Three stacked pieces of an encoder need clamping together and anchoring to a circuit board. Heights are from the board's top, x and y from the shaft axis.

The lowest piece has its underside at 1.4: a cross of 12.6 x 6.5 and 9.0 x 9.9 mm, with lugs 2.5 mm wide from x ±5.6 outward, reaching down to 0.6. Corner posts stand outside x ±4.6, y ±3.35, and rest on the board out to y ±4.85. The middle piece has side grooves 2.4 mm wide at x ±3.4, their floors at y ±5.15. The top zinc flange continues them from 4.2 as notches 1.75 mm wide, which open at 4.9 into pockets 4 mm wide and open above; stay below 6.2. The board has 1.4 mm holes at (0, ±4.2), 1.6 mm deep.

Loads: 80 N up, 50 N down on the middle, 20 N sideways at height 26.2. It goes on last, from below. 1,000,000 a year.

One stamping can do both jobs: a floor under the stack, four straps folded up and two legs folded down. I choose soft DC01 steel, 0.5 mm, tinned so that the legs solder. Soft steel also lets the strap ends be spread at assembly without cracking.

The straps are 2.2 mm wide in the 2.4 mm grooves. Each narrows to a 1.6 mm neck that passes the notch, then splits into two prongs 0.55 mm wide. Once through, the prongs are spread 35° and bear on the notch's edges. An 80 N pull puts 20 N / 0.8 mm² = 25 MPa in each neck.

The legs end in pins of 1.0 x 0.5 mm. Sideways, the stack rocks on its far posts: 20 x 26.2 / 9.05 = 58 N on one pin, 116 MPa. The floor also bends between straps and legs; that is the thin margin, and it needs testing.

The floor is cut back beside the legs so that they fold cleanly, and notched 0.1 mm clear of the lugs. Bends have a 0.25 mm inside radius. A progressive die makes it in one strip.

The part in FreeCAD (millimetres):

```python
"""Frame, drawn with its prongs as spread at assembly; the die leaves them straight, so that they pass the notches."""

import FreeCAD as App
import Part
from FreeCAD import Vector
from math import cos, radians, sin, tan

LEAD_L = 3.5
POCKET_Z = 4.9
FIT, PLAY = 0.1, 0.15  # gap a side between pieces that nest; whole gap where one slides through another
BASE_L = 12.6
BASE_Z = 1.4
FOOT_X = 5.4
FOOT_Y = 4.15
POST_W = 1.6
LUG_X = 5.6
LUG_W = 2.5
FRAME_T, FRAME_R = 0.5, 0.25
STRAP_X, STRAP_Y, STRAP_W, STRAP_TOP = 3.4, 5.25, 2.2, 4.0  # STRAP_Y: the inner face
NECK_W, PRONG_W, PRONG_L, PRONG_R, PRONG_SPREAD = 1.6, 0.55, 1.15, 0.25, 35
FORK_ROOT = POCKET_Z - PLAY / 2 / tan(radians(PRONG_SPREAD)) - STRAP_TOP  # the spread prongs bear on the notch's edges
STAY_Y = 4.2
STAY_W = 2.6
STAY_Z = 0.1
STAY_PIN_W = 1
DECK_W, RELIEF_Y = 9.6, 3.55  # the floor runs out to the straps, and is cut back only beside the legs
CROSS_L = 2 * (FOOT_X - POST_W / 2 - FIT)  # frame and switch base pass between the posts
CROSS_W = 2 * (FOOT_Y - POST_W / 2 - FIT)
STAY_LEADS = [(0, n * STAY_Y) for n in (-1, 1)]


def block(length, width, bottom, top, x=0, y=0):
    """A box centred on (x, y), from the height bottom to the height top."""
    return Part.makeBox(length, width, top - bottom, Vector(x - length / 2, y - width / 2, bottom))


def floor_block(length, width, x=0, y=0):
    """A block as thick as the frame's floor, and level with it."""
    return block(length, width, BASE_Z - FRAME_T, BASE_Z, x, y)


def prism(points, direction):
    """The closed outline through points, extruded along direction."""
    return Part.Face(Part.makePolygon(points + points[:1])).extrude(direction)


def edges_along(shape, axis):
    return [e for e in shape.Edges if abs(e.tangentAt(e.FirstParameter).dot(axis)) > 0.999]


def bent_strip(y, end, width):
    """A strip across the frame's floor, turned up or down on both sides as far as the height end; y: its outer face."""
    floor = BASE_Z - FRAME_T
    outer, inner = (floor, BASE_Z) if end > BASE_Z else (BASE_Z, floor)
    yi = y - FRAME_T
    profile = [(-y, end), (-y, outer), (y, outer), (y, end), (yi, end), (yi, inner), (-yi, inner), (-yi, end)]
    strip = prism([Vector(-width / 2, py, pz) for py, pz in profile], Vector(width, 0, 0))
    for z, radius in ((inner, FRAME_R), (outer, FRAME_R + FRAME_T)):
        bends = [e for e in edges_along(strip, Vector(1, 0, 0)) if abs(e.CenterOfMass.z - z) < 1e-4]
        strip = strip.makeFillet(radius, bends)
    return strip


def fork(spread):
    """The top of a strap, from its shoulder up: a neck and two prongs, each turned outward by spread."""
    s, c = sin(radians(spread)), cos(radians(spread))
    x, z = NECK_W / 2, FORK_ROOT
    half = [
        (x, 0),
        (x, z),
        (x + PRONG_L * s, z + PRONG_L * c),
        (x + PRONG_L * s - PRONG_W * c, z + PRONG_L * c + PRONG_W * s),
        (x - PRONG_W * c, z + PRONG_W * s),
        (x - PRONG_W, z),
    ]
    outline = half + [(-px, pz) for px, pz in reversed(half)]
    blank = prism([Vector(px, 0, pz) for px, pz in outline], Vector(0, -FRAME_T, 0))
    tips = [e for e in edges_along(blank, Vector(0, 1, 0)) if e.CenterOfMass.z > z + 0.75 * PRONG_L]
    return blank.makeFillet(PRONG_R, tips)


frame = floor_block(BASE_L, CROSS_W).fuse(floor_block(CROSS_L, DECK_W))
for n in (-1, 1):
    frame = frame.cut(floor_block(STAY_W + 2 * FRAME_T, DECK_W - 2 * RELIEF_Y, y=n * DECK_W / 2))
    # notches for the lugs of the switch base
    frame = frame.cut(floor_block(BASE_L - 2 * (LUG_X - FIT), LUG_W + 2 * FIT, x=n * BASE_L / 2))

strap = bent_strip(STRAP_Y + FRAME_T, STRAP_TOP, STRAP_W)
top = fork(PRONG_SPREAD)
pieces = []
for x in (STRAP_X, -STRAP_X):
    pieces.append(strap.translated(Vector(x, 0, 0)))
    for y in (-STRAP_Y, STRAP_Y + FRAME_T):
        pieces.append(top.translated(Vector(x, y, STRAP_TOP)))

# solder legs, which take a pull or side load off the thin terminals
pieces.append(bent_strip(STAY_Y + FRAME_T / 2, STAY_Z, STAY_W))
for x, y in STAY_LEADS:
    pieces.append(block(STAY_PIN_W, FRAME_T, -LEAD_L, STAY_Z, x, y))

result = frame.multiFuse(pieces).removeSplitter()
Part.show(result)
```
